- Connects a motor shaft to the friction disc of its holding brake. The disc must slide freely along it by a few tenths of a millimetre.
- Datum: the face of the shaft's collar; distances run rearward.
- Shaft seat 24.98 mm; key 8 wide, 18 long, its middle 10 mm from the collar and its top 3 mm above the seat. A circlip sits 20 mm from the collar.
- The disc lies from 12 to 16 mm. Its bore has 27 internal teeth of module 2, 20°, with their tips on a 51 mm circle that is chamfered to 52.6 mm at both faces.
- The brake parts round the hub that don't turn leave a 60 mm opening.
- The hub goes in blind, rear end first, and the disc may then lie 2 mm off the axis.
- Torque: up to 19 N m, both ways. Dry, up to 120 °C. 4,000 a year.

Blind entry shapes this part. The rear end of the teeth is turned to a cone, from 48 to 58 mm over 3 mm, so it slips into a disc that hangs 2 mm low and lifts it to the centre. Pushed straight, it can stick: the cone leans only 31° from the disc's face, and dry friction of 0.4, at the cone and again behind the disc, holds up to 44°. So the shaft is turned as it is pushed, which lets the disc slide to the centre and the teeth drop in.

The spline is 10 mm wide. In front of the cone it has full height from 10 to 17 mm, so the 4 mm disc stays on full teeth with room to float. Its 58 mm tip circle clears the opening by 1 mm a side.

C45 is turned, broached and hobbed, then blackened. At 19 N m the key carries 19 / 0.0125 = 1,520 N on 10 × 3 mm of straight flank, or 51 MPa, so no hardening is needed. A 38 mm boss fills the length to the collar and keeps 2.7 mm of steel outside the keyway's corners.

The model, in CadQuery:

```python
"""Brake hub. z = 0 is its rear end, 20 mm from the collar's face, and z runs forward to the collar."""

import math
import cadquery as cq

LEAD_IN = 0.5
HUB_SEAT = 25
KEY_W = 8
KEYWAY_HUB = 3.3
BACKLASH = 0.1
SPLINE_MODULE, SPLINE_TEETH, SPLINE_W = 2, 27, 10  # module and teeth as in the disc
HUB_LEAD_IN = (5, 3)
HUB_L = 20
HUB_BOSS_D = 38


def polar(r, angle):
    return r * math.cos(math.radians(angle)), r * math.sin(math.radians(angle))


def section(points):
    """The half section of a round piece."""
    return cq.Workplane("XZ").polyline(points).close()


def teeth(module, count, tip, root, thinner):
    """Involute teeth of 20 degrees, the first on +x."""
    pitch = module * count / 2
    base = pitch * math.cos(math.radians(20))
    involute = lambda r: math.tan(math.acos(base / r)) - math.acos(base / r)
    half = lambda r: math.degrees((math.pi * module / 2 - thinner) / (2 * pitch) + involute(pitch) - involute(max(r, base)))
    radii = [max(root, base) + (tip - max(root, base)) * k / 4 for k in range(5)]
    step = 360 / count
    wheel = cq.Workplane("XY").moveTo(*polar(root, -half(root)))
    for a in (k * step for k in range(count)):
        if root < base:
            wheel = wheel.lineTo(*polar(base, a - half(base)))
        wheel = wheel.spline([polar(r, a - half(r)) for r in radii[1:]], includeCurrent=True)
        wheel = wheel.threePointArc(polar(tip, a), polar(tip, a + half(tip)))
        wheel = wheel.spline([polar(r, a + half(r)) for r in radii[-2::-1]], includeCurrent=True)
        if root < base:
            wheel = wheel.lineTo(*polar(root, a + half(root)))
        wheel = wheel.threePointArc(polar(root, a + step / 2), polar(root, a + step - half(root)))
    return wheel.close()


def keyed_bore(d, length):
    """The keyway of a hub, toward +x."""
    return cq.Workplane("XY").box(d / 2 + KEYWAY_HUB, KEY_W, length, centered=(False, True, False))


SPLINE_TIP = SPLINE_MODULE * (SPLINE_TEETH + 2) / 2
HUB_CONE = [(SPLINE_TIP - HUB_LEAD_IN[0], 0), (SPLINE_TIP, HUB_LEAD_IN[1])]

envelope = section([
    (HUB_SEAT / 2, 0),
    HUB_CONE[0],
    (SPLINE_TIP + 1, HUB_LEAD_IN[1] * (1 + 1 / HUB_LEAD_IN[0])),
    (SPLINE_TIP + 1, HUB_L),
    (HUB_SEAT / 2 + LEAD_IN, HUB_L),
    (HUB_SEAT / 2, HUB_L - LEAD_IN),
]).revolve(360, (0, 0, 0), (0, 1, 0))

hub = (
    teeth(SPLINE_MODULE, SPLINE_TEETH, SPLINE_TIP, SPLINE_TIP - 2.25 * SPLINE_MODULE, BACKLASH)
    .extrude(SPLINE_W)
    .union(cq.Workplane("XY").circle(HUB_BOSS_D / 2).extrude(HUB_L))
    .intersect(envelope)
    .cut(keyed_bore(HUB_SEAT, HUB_L))
)

result = hub
```
